A small camera sits in the nose of a racing quadcopter between two side mounts; this is the left one. Datum: body centre on the deck, camera looking along −y, left is +x.

The mount is carried by a post at (15.25, −35.5), standing 30 mm between deck and lid. The post is 6 mm thick for 6 mm at each end, and tapers to a 5 mm waist between. It should push on by hand before the lid goes on. The camera's side is at x = 10.55, with an M2 hole 4 mm deep on the tilt axis, at y = −43.5, z = 15.5. The pilot tilts the camera by hand, and it must stay put.

The lens swings 17 mm from that axis and must not be the first thing to touch a flat surface. Propeller tips sweep a 65 mm radius about (86.5, −67.2), from z = 13 to 22. Crashes are routine. 400 a year.

Grip on the post, friction on the camera and crash cushioning all point to rubbery TPU. It is moulded across the body, with a side core for the post's bore.

The 5.92 mm bore stretches over the post's two 6 mm ends and grips there, clear of the waist, and a cone at its foot leads it on. The cheek fills the 30 mm between deck and lid.

An M2 × 6 screw pulls a 3 mm web against the camera and goes 3 mm into its hole. That pinch holds the tilt. The head sits in an oblong recess.

The nose reaches y = −61, 17.5 mm ahead of the axis, so it leads the lens by 0.5 mm. The margin is small and the rubber gives, so a hard hit can still reach the lens. The outer side stops at x = 19.4 and steps in towards the nose, about 6 mm clear of the blades. Two pockets beside the camera core out the thick part.

The part in CadQuery (millimetres):

```python
"""Left cheek. In the frame's x and y, standing on z = 0."""

from math import sin, tan
import cadquery as cq

PLATE_T = 2
ARM_T = 5
POST_X, POST_Y, POST_L = 15.25, 35.5, 30
POST_D = 6
M2_HOLE = 2.2
PACK_H = 32
STRAP_T = 1.2
GUARD_FLOOR = 2.8
GRIP_T = 2
Z_GUARD = STRAP_T
Z_PACK = Z_GUARD + GUARD_FLOOR
Z_GRIP = Z_PACK + PACK_H
Z_BOTTOM = Z_GRIP + GRIP_T
Z_ARM = Z_BOTTOM + PLATE_T
Z_CLAMP = Z_ARM + ARM_T
Z_DECK = Z_CLAMP + PLATE_T
DRAFT = 0.6
CHEEK_OUT, CHEEK_STEP, CHEEK_NOSE, CHEEK_REAR, CHEEK_WEB, CHEEK_BORE = 19.4, -45, -61, -30.8, 3, 5.92  # the bore stretches over the post by hand
CAMERA_W = 21.1
CAMERA_Y = -43.5
CAMERA_Z = Z_DECK + 15.5


def outline(plane, points):
    """A closed wire of straight edges on the workplane, each corner (x, y, radius) rounded."""
    spots, ends = [cq.Vector(x, y) for x, y, _ in points], []
    for k, (p, (_, _, r)) in enumerate(zip(spots, points)):
        a, b = (spots[k - 1] - p).normalized(), (spots[(k + 1) % len(spots)] - p).normalized()
        half = a.getAngle(b) / 2
        ends.append((p + a * (r / tan(half)), p + (a + b).normalized() * (r / sin(half) - r), p + b * (r / tan(half))) if r else (p, p, p))
    start = ends[0][2]
    wire = plane.moveTo(start.x, start.y)
    for (a, m, b), (_, _, r) in zip(ends[1:], points[1:]):
        wire = wire.lineTo(a.x, a.y)
        if r:
            wire = wire.threePointArc((m.x, m.y), (b.x, b.y))
    a, m, b = ends[0]
    if points[0][2]:
        wire = wire.lineTo(a.x, a.y).threePointArc((m.x, m.y), (b.x, b.y))
    return wire.close()


inner, screw = CAMERA_W / 2, (CAMERA_Y, CAMERA_Z - Z_DECK)

side = outline(
    cq.Workplane("YZ", origin=(inner, 0, 0)),
    [(CHEEK_REAR, 0, 0), (CHEEK_REAR, POST_L, 0), (CHEEK_STEP, POST_L, 0), (-54.5, 28.2, 8), (CHEEK_NOSE, 23.8, 1.5),
     (CHEEK_NOSE, 13.2, 1.5), (CHEEK_STEP, 0, 0)],
).extrude(CHEEK_OUT - inner + 1, taper=DRAFT)
top = outline(
    cq.Workplane("XY", origin=(0, 0, -1)),
    [(inner - 1, CHEEK_REAR + 0.1, 0), (CHEEK_OUT, CHEEK_REAR + 0.1, 3), (CHEEK_OUT, CHEEK_STEP + 1, 1), (17.4, CHEEK_STEP - 0.6, 0.5),
     (15.3, CHEEK_NOSE + 0.9, 0), (inner + 2, CHEEK_NOSE - 1, 0), (inner - 1, CHEEK_NOSE - 1, 0)],
).extrude(POST_L + 2)

bore = cq.Workplane("XY", origin=(POST_X, -POST_Y, 0)).circle(CHEEK_BORE / 2).extrude(POST_L)
lead_in = cq.Workplane(obj=cq.Solid.makeCone(POST_D / 2 + 0.4, POST_D / 2 - 0.2, 0.9, pnt=cq.Vector(POST_X, -POST_Y, 0)))

# recess for the screw's head
recess = (
    cq.Workplane("YZ", origin=(inner + CHEEK_WEB, *screw))
    .slot2D(7.4, 4.4)
    .extrude(CHEEK_OUT - inner, taper=-DRAFT)
)

# cored out beside the camera
core = (
    cq.Workplane("YZ", origin=(inner, *screw))
    .placeSketch(cq.Sketch().rect(7, 8).vertices().fillet(1.5))
    .extrude(4.8, taper=DRAFT)
)

screw_hole = cq.Workplane("YZ", origin=(0, *screw)).circle(M2_HOLE / 2).extrude(CHEEK_OUT)

cheek = (
    side.intersect(top)
    .cut(bore)
    .cut(lead_in)
    .cut(recess)
    .cut(core.translate((0, 0, 7.8)))
    .cut(core.translate((0, 0, -7.8)))
    .cut(screw_hole)
)

result = cheek
```
